To line up the rolls of a beading machine, the lower shaft's rear bearing must slide 2.6 mm each way in a fixed horn of 90 mm bore and take the shaft with it. From the plane of the shifting eccentric, the shaft's 69.88 mm journal runs from a shoulder 39 mm in front to a gear's face 46.5 mm behind, with 0.5 mm of end play wanted; on the near side a slide block 23.88 mm wide, its inner face 39.06 mm from the shaft's axis, pushes the bearing lengthways and moves 1 mm across, and on the far side a fixed 9.94 mm pin, its tip 40 mm from the axis, stops it turning and brings grease. At 16 rpm the roll force lifts the journal with 15 kN × 342 / 418 = 12.3 kN; 60 are needed a year, for dusty shops.

Bearing, thrust washer and slider are one sleeve here, turned from CuSn12 tube, because bronze can run on the shaft, on its shoulder and gear, and in the horn.

At 85 mm long it leaves 0.5 mm of end play between shoulder and gear, and 12.3 kN on 70 × 85 mm is only 2.1 MPa. The outside is 89.94 mm, so it slides in the horn with 0.06 mm of play. The bore is honed to 70 mm, as no press fit will close it.

A cross slot 24 mm wide takes the slide block. It is open at both ends, since the block also moves across. Opposite, a slot 10 mm wide and 18 mm long lets the pin travel 4 mm each way, more than the shift needs. Both are cut to 39 mm from the axis, which leaves 4 mm of bronze, or 3 mm over the grease groove.

From the pin, grease passes a 4 mm hole, that groove, and a way along the bottom of the bore, away from the load.

The part in build123d (millimetres):

```python
"""Thrust sleeve. The lower shaft's rear bearing, which slides in the horn; origin on the shaft's axis, in the eccentric's plane.
z runs along the shaft toward the gear, +x points down and +y to the far side.
"""

from build123d import *

REAR_JOURNAL = 70
FRONT_SEAT = 90
GREASE_HOLE = 4
GREASE_GROOVE = 6
GREASE_WAY = 4
GREASE_DEPTH = 1
RUN = 0.06
END_PLAY = 0.5
X_ROCKER_END = 280
REAR_FLANGE = (95, 10)
X_GEAR = X_ROCKER_END + REAR_FLANGE[1] + END_PLAY
X_LEVER = 244
THROW = 4
SLEEVE_L, SLEEVE_FLAT = 85, 39
BLOCK_W = 24
X_SLEEVE = X_GEAR - END_PLAY / 2 - SLEEVE_L
GUIDE_PIN = 10
RISING = (Align.CENTER, Align.CENTER, Align.MIN)
PX = (1, 0, 0)
PY = (0, 1, 0)
PZ = (0, 0, 1)


def aim(at, way, x=None):
    """The place at a point whose z axis points the given way."""
    return Location(Plane(origin=at, x_dir=x or (PZ if abs(way[0]) > 0.9 else PX), z_dir=way))


def outline(points, plane=Plane.XY):
    """A closed outline through (u, v) or (u, v, corner radius)."""
    with BuildSketch(plane) as sketch:
        with BuildLine():
            Polyline(*[p[:2] for p in points], close=True)
        make_face()
        for u, v, radius in (p for p in points if len(p) == 3):
            fillet(sketch.vertices().sort_by_distance((u, v, 0))[0], radius)
    return sketch.sketch


def turned(points):
    """Half the section of a round piece, through (diameter, z) or (diameter, z, corner radius)."""
    return outline([(p[0] / 2, *p[1:]) for p in points], Plane.XZ)


def ring(bore, outside, length, edge=0.5):
    """Half the section of a plain ring with broken edges."""
    e = 2 * edge
    return turned([(bore + e, 0), (outside - e, 0), (outside, edge), (outside, length - edge), (outside - e, length), (bore + e, length), (bore, length - edge), (bore, edge)])


def drill(places, way, diameter, depth):
    """Holes in the piece that is being built."""
    with Locations(*[aim(at, way) for at in places]):
        Cylinder(diameter / 2, depth, align=RISING, mode=Mode.SUBTRACT)


def block(xs, ys, zs, mode=Mode.ADD):
    """A block between two values of each of x, y and z."""
    with Locations((sum(xs) / 2, sum(ys) / 2, sum(zs) / 2)):
        Box(abs(xs[1] - xs[0]), abs(ys[1] - ys[0]), abs(zs[1] - zs[0]), mode=mode)


def grease_groove(diameter, middle):
    """A groove round a bore or a seat of the bearing that is being built."""
    revolve(turned([(diameter + 2 * a * GREASE_DEPTH, middle + b * GREASE_GROOVE / 2) for a, b in ((-1, -1), (1, -1), (1, 1), (-1, 1))]), mode=Mode.SUBTRACT)


def grease_way(bore, start, end):
    """A groove along the +x side of the bore of the bearing that is being built."""
    block((0, bore / 2 + GREASE_DEPTH), (-GREASE_WAY / 2, GREASE_WAY / 2), (start, end), Mode.SUBTRACT)


start, outside = X_SLEEVE - X_LEVER, FRONT_SEAT - RUN
with BuildPart() as part:
    revolve(ring(REAR_JOURNAL, outside, SLEEVE_L, 1).moved(Pos(0, 0, start)))
    block((-outside, outside), (-outside, -SLEEVE_FLAT), (-BLOCK_W / 2, BLOCK_W / 2), Mode.SUBTRACT)
    with BuildSketch(Plane(origin=(0, SLEEVE_FLAT, 0), x_dir=PZ, z_dir=PY)):
        SlotOverall(GUIDE_PIN + 2 * THROW, GUIDE_PIN)
    extrude(amount=GUIDE_PIN, mode=Mode.SUBTRACT)
    drill([(0, 0, 0)], PY, GREASE_HOLE, outside)
    grease_groove(REAR_JOURNAL, 0)
    grease_way(REAR_JOURNAL, start, start + SLEEVE_L)

result = part.part
```
